A plotter's pen holder rides up and down on this plate, which is bolted to the block of a small ball guide. Heights are from the beam's centre with the pen on the paper, x across. The block is centred at (0, -21) with M3 threads 15 apart across and 10 up. The holder turns flat against the plate's front on a 6 mm pivot at the same centre, pressed in from behind with a countersunk head; its 3 mm pin, 12 mm straight above the pivot when the holder is upright, must limit the tilt to 20 degrees from upright, with the top toward -x only.

The plate moves 2 down and 8 up. A fixed 5 mm motor shaft at (0, 33.5) passes through it, and a lifting roller screws to its back at (0, 44). Stop screws at (11.5, -3.5) and (11.5, 4.5) and a spring post at (-13, 4) are M3. The pen presses with about 2 N. We build 1,500 a year, for indoor use.

All the interfaces lie on the two faces of a flat plate, so the slide is laser-cut from 3 mm steel and nickel plated. Its round holes are drilled in one jig, which keeps pivot, block and roller in line.

The holder sweeps over the block's screws, so these are countersunk below the front face. The pivot's hole is reamed to 6 mm and countersunk to 8 from the back, where the guide block lies flat against the plate.

An arc-shaped slot, 3.3 wide at 12 mm radius, lets the 3 mm pin swing 20 degrees and no more. The shaft's slot is 7.5 wide with 10 mm between the centres of its ends. That matches the travel and leaves 1.25 mm round the shaft, so small errors in the guide's position do not make it rub.

The plate is 32 wide at the block and narrows to 21 beside the shaft, with 6.75 mm of steel left on each side of the slot. Stops, spring post and roller screw into M3 threads.

The model, in build123d:

```python
"""Pen slide. Its face toward the pen is z = 0; the lift motor's shaft passes through the long slot."""

from math import degrees
from build123d import *

CLEAR = {2: 2.2, 3: 3.4, 4: 4.5, 5: 5.5}  # clearance holes by thread
BEARING_683 = (3, 7, 3, 4.3)
LIFT_MOTOR_Z = 33.5
BLOCK_HOLES = (15, 10)
BLOCK_Z = -21
CAM_D = 20
CAM_THROW = 5
STROKE, OVERTRAVEL = 2 * CAM_THROW, 2
CAM_REACH = (CAM_D + BEARING_683[1]) / 2
ROLLER_RISE = CAM_REACH - CAM_THROW + OVERTRAVEL
PIN_D = 3
SLIDE_T, SLIDE_HALF, SLIDE_NECK, SLIDE_FOOT, SLIDE_SHOULDER, SLIDE_TOP, SHAFT_SLOT = 3, 16, 10.5, -36.5, 16.5, 47.5, 7.5
STOP_X = 11.5
STOP_Z = (-3.5, 4.5)
SPRING_X = -13
SPRING_POSTS = (-42, 4)
TILT_MOST = 20
TILT_PIN_R = 12
TILT_SLOT = 3.3
PIVOT_D = 6
PIVOT_SINK_D = 8


def left_and_right(half):
    """An outline that is symmetric about y, from its right half."""
    return half + [(-x, y) for x, y in reversed(half)]


def row(count, pitch):
    return [(k - (count - 1) / 2) * pitch for k in range(count)]


BLOCK_SCREWS = [(x, BLOCK_Z + z) for x in row(2, BLOCK_HOLES[0]) for z in row(2, BLOCK_HOLES[1])]
SLIDE_TAPPED = [*[(STOP_X, z) for z in STOP_Z], (SPRING_X, SPRING_POSTS[1]), (0, LIFT_MOTOR_Z + ROLLER_RISE)]
SINK_D, SINK_DROP = 6.8, 0.45  # the block screws lie deeper, to reach 2.5 into the block

step, spare = SLIDE_HALF - SLIDE_NECK, degrees((TILT_SLOT - PIN_D) / 2 / TILT_PIN_R)
with BuildPart() as slide:
    with BuildSketch() as outline:
        Polygon(*left_and_right([(SLIDE_HALF, SLIDE_FOOT), (SLIDE_HALF, SLIDE_SHOULDER), (SLIDE_NECK, SLIDE_SHOULDER + step), (SLIDE_NECK, SLIDE_TOP)]), align=None)
        fillet(outline.vertices(), 2)
        with Locations((0, LIFT_MOTOR_Z + OVERTRAVEL - STROKE / 2)):
            SlotCenterToCenter(STROKE, SHAFT_SLOT, rotation=90, mode=Mode.SUBTRACT)
        with BuildLine(mode=Mode.PRIVATE) as swing:
            CenterArc((0, BLOCK_Z), TILT_PIN_R, 90 + spare, TILT_MOST - 2 * spare)
        SlotArc(swing.edge(), TILT_SLOT, mode=Mode.SUBTRACT)  # limits the tilt
    extrude(amount=SLIDE_T)
    with Locations(*[Location((x, y, 0), (180, 0, 0)) for x, y in BLOCK_SCREWS]):
        CounterSinkHole(CLEAR[3] / 2, SINK_D / 2 + SINK_DROP, counter_sink_angle=90)  # MGN9C block
    with Locations(*SLIDE_TAPPED):
        Hole(3 / 2)  # M3
    with Locations((0, BLOCK_Z, SLIDE_T)):
        CounterSinkHole(PIVOT_D / 2, PIVOT_SINK_D / 2, counter_sink_angle=90)  # reamed, for the holder's pivot

result = slide.part
```
